Background: in a drone motor whose magnets turn outside the winding, a ring behind the magnets closes their magnetic circuit and holds them against spin. We need 1,200 of these rings a year.

Requirements, with heights in mm from the motor's mounting face:
- It is bonded on an aluminium bell with a 28.96 spigot from 12.5 to 16, under a shoulder 31 across. Up to 14 the spigot is notched for the magnets' ends.
- Fourteen magnets of 0.5 g, outer radius 14.48, are bonded inside it from 6 to 14.
- Balancing putty must find room inside it below the magnets.
- The fixed foot under it ends at 3.5.
- Unloaded speed is 32,800 rpm on freshly charged packs (1300 rpm a volt at 25.2 V).

The ring has to carry magnetic flux, which rules out aluminium, so it is mild steel. It is turned and bored from tube in one chucking, which keeps bore and outside concentric.

The bore is 29 mm, leaving 0.02 mm a side for adhesive on spigot and magnets. The outside is 31 mm, flush with the bell's shoulder. At full speed each magnet pulls outwards with about 80 N; with the ring's own mass that makes about 43 MPa round the 1 mm wall, against 235 at yield.

For flux the wall is thin. Half a magnet, 2.4 mm wide, feeds 1 mm of steel, so the ring saturates between poles and some field leaks out. I accept that for a slim, light rotor.

It runs from 4.2 to 16 mm. That clears the foot by 0.7 mm and leaves a 1.8 mm skirt for putty. A 0.3 mm chamfer leads it onto the spigot.

The model, in CadQuery:

```python
"""Flux ring."""

import cadquery as cq

BELL_D = 31
RING_BORE = 29
RING_LOW, RING_TOP = 4.2, 16
EDGE = 0.3

ring = (
    cq.Workplane("XY", origin=(0, 0, RING_LOW))
    .circle(BELL_D / 2)
    .circle(RING_BORE / 2)
    .extrude(RING_TOP - RING_LOW)
    .faces(">Z")
    .edges(cq.selectors.RadiusNthSelector(0))
    .chamfer(EDGE)
)

result = ring
```
